A plug-in contact for switchgear has a frame of two slotted rings, held apart and in line by three posts. Design the post.

- The rings are 1.5 mm thick and their facing sides stand 35.5 mm apart. Each has a 3.1 mm hole for the post.
- The joint must be permanent and must not shake loose: a lost piece would lie among live parts at 12 kV.
- Between the rings, copper fingers pass 3.9 mm to either side of the post's axis, and a spring passes 3.3 mm outside it.
- Beyond each ring there is 1.4 mm of free height.
- The post carries no contact force, but must keep the rings parallel.
- It stands in the 50 Hz field of a 1250 A conductor, at up to 105 °C.
- Yearly need: 90,000.

Screws could work loose, so the post is its own rivet. It is turned from 5 mm bar, which stays 0.8 mm clear of the spring and 1.4 mm clear of the fingers. Two square shoulders 35.5 mm apart set the distance between the rings and keep them parallel.

A 3 mm tenon passes through each ring. Its end is drilled 2 mm, which leaves a rim 0.5 mm thick that can be rolled outward into a head 4 mm across and 0.5 mm high, well inside the free height. The straight part of the hollow stops 0.3 mm below the ring's outer face, so the rim folds there and most of the tenon in the hole stays solid.

Rolling stretches the rim from 3 to 4 mm, by a third. That calls for annealed 304 stainless, with no cold work before assembly. It is also non-magnetic, so the field doesn't heat it as it would plain steel.

CAD program (FreeCAD, mm):

```python
"""Post. Shouldered spacer; its drilled tenons pass through the rings and are rolled over them."""

from math import radians, tan
import FreeCAD as App
import Part
from FreeCAD import Vector

RING_T = 1.5
REAR_RING_Z = 1.5
FRONT_RING_Z = 38.5
POST_D = 5
POST_L = FRONT_RING_Z - REAR_RING_Z - RING_T
TENON_D = 3
HOLLOW_D = 2
HOLLOW_DEPTH = 0.3  # below the ring's face
POINT_ANGLE = 118
POINT_L = HOLLOW_D / 2 / tan(radians(POINT_ANGLE / 2))
HEAD_D = 4
HEAD_H = (TENON_D - HOLLOW_D) / 2
HEAD_R = 0.4
end_d = HEAD_D
end_h = HEAD_H
rim_r = HEAD_R

shoulder = POST_L / 2
face = shoulder + RING_T
floor = face - HOLLOW_DEPTH
top = face + end_h

half = Part.makeCylinder(POST_D / 2, shoulder)
tenon = Part.makeCylinder(TENON_D / 2, RING_T, Vector(0, 0, shoulder))
head = Part.makeCylinder(end_d / 2, end_h, Vector(0, 0, face))
half = half.multiFuse([tenon, head]).removeSplitter()

hollow = Part.makeCylinder(HOLLOW_D / 2, top - floor, Vector(0, 0, floor))
point = Part.makeCone(0, HOLLOW_D / 2, POINT_L, Vector(0, 0, floor - POINT_L))
half = half.cut(hollow.fuse(point)).removeSplitter()

rims = [e for e in half.Edges if abs(e.CenterOfMass.z - top) < 1e-4]
half = half.makeFillet(rim_r, rims)

post = half.fuse(half.mirror(Vector(0, 0, 0), Vector(0, 0, 1))).removeSplitter()

result = post
Part.show(result)
```
